One thumb, with 30 N at most, must free a block from the mixer it is latched to. Measure forward and up from the centre of a 3 mm steel axle in the block, which can reach 100 °C.

The mixer's flat catch bar lies 5 mm below the axle. Push on it to raise the block by at least 2 mm; the sprung catches resist with about 70 N and let go at 1.4 mm. Clear the bar at rest.

The axle's pocket is 17 mm wide. Its roof, 3.3 mm up, ends 1 mm forward of the axle. A wall 13 mm forward has two slots, 3.5 mm wide at 12.5 mm centres. The slots' tops, 8.5 mm up, stop it at rest; bars 6.8 mm down stop it after 35°. Outside it, 35 mm of width is free. A 0.7 mm spring wire pushes up under one arm, 9.5 mm forward. Yearly need: 1,500.

The force sets the proportions. The thumb presses 21 mm from the axle and the heels bear 4.3 mm from it, in effect 5.7 mm with friction, so 70 N of catch takes about 70 / (21 / 5.7 - 1) = 26 N.

Each heel has a 7 mm radius, so it slides on the bar instead of digging in. It starts 0.3 mm clear, has raised the block 1.4 mm at 23°, and reaches 2.4 mm at 35°.

The arms are 3 mm thick, for 0.25 mm of play a side in the slots. Their flat tops rest against the slots' ends. Their lower edges are angled to lie flat on the bars at full travel, and a throat takes the spring's wire.

I mould it in PBT-GF30, which bears the hot axle. The 34 mm paddle has rounded edges and is cored from below, and the arms taper for draft. One slide forms both 3.2 mm axle holes.

CAD program (FreeCAD, mm):

```python
"""Lever. The origin is the axle's centre, with forward along -Y; SOLE_Z, CATCH_BAR_Z, STOP_Z and AXLE_Z are heights over the bench."""

from math import cos, radians, sin, tan
import FreeCAD as App
import Part
from FreeCAD import Vector

SOLE_Z = 12
CATCH_BAR_Z = 8.5
ARM_PITCH = 12.5
STOP_Z = 6.7
AXLE_D = 3
AXLE_Z = SOLE_Z + AXLE_D / 2
PADDLE_L, PADDLE_W, PADDLE_T, PADDLE_BOW, PADDLE_R, PADDLE_OUT, PADDLE_UP = 34, 7, 4.2, 2.5, 3, 13.5, 8.5
ARM_T, ARM_NECK, ARM_KNEE, ARM_THROAT, EYE_R, EYE_BORE, LEVER_SWING = 3, 2, 9.5, 1, 3, 3.2, 35
PADDLE_CORE = (28, 3)  # cored from below
HEEL_OUT, HEEL_R, HEEL_ARC, HEEL_GAP = 4, 7, (-15, 42), 0.3  # a rocker that lifts the block 2.4; the catches let go after 1.4
HEEL_UP = CATCH_BAR_Z + HEEL_GAP + HEEL_R - AXLE_Z


def side(x, y):
    """A point of the side view: x forward, y up."""
    return Vector(0, -x, y)


def pair(x, y=0, z=0):
    """Two places, mirrored about the middle."""
    return [Vector(-x, y, z), Vector(x, y, z)]


def arm_profile():
    """Eye, heel, the throat for the spring's tang, the edge that lands on the slot's bar, and the flat that rests against the slot's top."""
    swing, end = radians(LEVER_SWING), PADDLE_OUT + PADDLE_W
    drop = (AXLE_Z - STOP_Z) / cos(swing)
    back, front = ((HEEL_OUT + HEEL_R * sin(radians(angle)), HEEL_UP - HEEL_R * cos(radians(angle))) for angle in HEEL_ARC)
    eye = (-EYE_R * sin(radians(30)), -EYE_R * cos(radians(30)))
    outline = [(front[0], front[1]), (front[0] + 0.2, ARM_THROAT), ((ARM_THROAT + drop) / tan(swing), ARM_THROAT),
               (end, end * tan(swing) - drop), (end, PADDLE_UP), (ARM_KNEE, PADDLE_UP), (ARM_NECK, EYE_R), (0, EYE_R)]
    edges = [
        Part.Arc(side(0, EYE_R), side(-EYE_R, 0), side(*eye)).toShape(),
        Part.LineSegment(side(*eye), side(*back)).toShape(),
        Part.Arc(side(*back), side(HEEL_OUT, HEEL_UP - HEEL_R), side(*front)).toShape(),
    ]
    edges += Part.makePolygon([side(*p) for p in outline]).Edges
    return Part.Face(Part.Wire(edges))


half, front = PADDLE_L / 2, -PADDLE_OUT - PADDLE_W

# paddle
low = PADDLE_UP - PADDLE_T / 2
plan = Part.makePolygon([Vector(-half, front, low), Vector(-half, -PADDLE_OUT, low),
                         Vector(half, -PADDLE_OUT, low), Vector(half, front, low)]).Edges
plan.append(Part.Arc(Vector(half, front, low), Vector(0, front - PADDLE_BOW, low), Vector(-half, front, low)).toShape())
paddle = Part.Face(Part.Wire(plan)).extrude(Vector(0, 0, PADDLE_T))
corners = [e for e in paddle.Edges if abs(e.CenterOfMass.z - PADDLE_UP) < 0.01]
paddle = paddle.makeFillet(PADDLE_R, corners)
rims = [e for e in paddle.Edges if abs(abs(e.CenterOfMass.z - PADDLE_UP) - PADDLE_T / 2) < 0.01]
paddle = paddle.makeFillet(PADDLE_T / 2 - 0.1, rims)

core_r = PADDLE_CORE[1] / 2
core_x = PADDLE_CORE[0] / 2 - core_r
core_y = -PADDLE_OUT - PADDLE_R - core_r - 0.2
core = Part.Wire([
    Part.LineSegment(Vector(-core_x, core_y - core_r, PADDLE_UP), Vector(core_x, core_y - core_r, PADDLE_UP)).toShape(),
    Part.Arc(Vector(core_x, core_y - core_r, PADDLE_UP), Vector(core_x + core_r, core_y, PADDLE_UP),
             Vector(core_x, core_y + core_r, PADDLE_UP)).toShape(),
    Part.LineSegment(Vector(core_x, core_y + core_r, PADDLE_UP), Vector(-core_x, core_y + core_r, PADDLE_UP)).toShape(),
    Part.Arc(Vector(-core_x, core_y + core_r, PADDLE_UP), Vector(-core_x - core_r, core_y, PADDLE_UP),
             Vector(-core_x, core_y - core_r, PADDLE_UP)).toShape(),
])
paddle = paddle.cut(Part.Face(core).extrude(Vector(0, 0, -PADDLE_T / 2)))

# arms, thinner towards the heel
top = ARM_T / 2
bottom = top - (PADDLE_UP + HEEL_R) * tan(radians(0.6))
y = -2 * PADDLE_OUT
section = Part.makePolygon([Vector(-top, y, PADDLE_UP), Vector(top, y, PADDLE_UP),
                            Vector(bottom, y, -HEEL_R), Vector(-bottom, y, -HEEL_R), Vector(-top, y, PADDLE_UP)])
arm = Part.Face(section).extrude(Vector(0, 4 * PADDLE_OUT, 0))
arm = arm.common(arm_profile().translated(Vector(-ARM_T, 0, 0)).extrude(Vector(2 * ARM_T, 0, 0)))
arm = arm.cut(Part.makeCylinder(EYE_BORE / 2, 2 * ARM_T, Vector(-ARM_T, 0, 0), Vector(1, 0, 0)))

lever = paddle.multiFuse([arm.translated(place) for place in pair(ARM_PITCH / 2)]).removeSplitter()

result = lever
Part.show(result)
```
